- Closes the open rear end of a resolver on a servomotor against dust and fingers. Service must be able to take it off and refit it without tools.
- Datum: the resolver case's rear rim.
- Case: 26.48 mm across, with a 0.3 mm chamfer at the rim.
- A loose aluminium disc, 26 mm across and 1 mm thick, lies on the rim. It keeps the cover off the turning shaft and should come away with the cover.
- The resolver's wires leave through the side of the case. Their hole begins 7.8 mm below the rim and must stay free.
- Warm motor, any position, vibration of a robot arm. 3,000 a year.

A soft cap that grips by its own stretch needs no screws and no groove, and silicone keeps its grip when warm. It is pressed in a simple mould, parted at the cap's rim.

The bore is 25.3 mm for a 26.48 mm case, a stretch of nearly 5 %. The same bore grips the 26 mm disc, so both come off together.

The wall is 1.2 mm and the top 1 mm. The cap is 7.7 mm high. Less its top and the disc, it covers 5.7 mm of the case and ends 2.1 mm short of the wires' hole.

At the mouth the bore opens to 25.9 mm over 0.6 mm. That matches the small end of the case's chamfer, so the cap sits on the rim by itself before it is pushed home. The outer top edge is rounded with a 1.8 mm radius.

The part in FreeCAD (millimetres):

```python
"""Resolver cover. z = 0 is its open end and +z points to its closed top; the case's rear rim comes to lie at z = 5.7."""

import FreeCAD as App
import Part
from FreeCAD import Vector

RESOLVER_D = 26.5
COVER_T, COVER_TOP, COVER_L, COVER_GRIP = 1.2, 1, 7.7, 0.6

bore = RESOLVER_D / 2 - COVER_GRIP
cover = Part.makeCylinder(bore + COVER_T, COVER_L)
top_edges = [e for e in cover.Edges if e.CenterOfMass.z > COVER_L - 0.01]
cover = cover.makeFillet(1.5 * COVER_T, top_edges)
cover = cover.cut(Part.makeCone(bore + COVER_GRIP / 2, bore, COVER_GRIP))
cover = cover.cut(Part.makeCylinder(bore, COVER_L - COVER_TOP - COVER_GRIP, Vector(0, 0, COVER_GRIP)))

result = cover
Part.show(result)
```
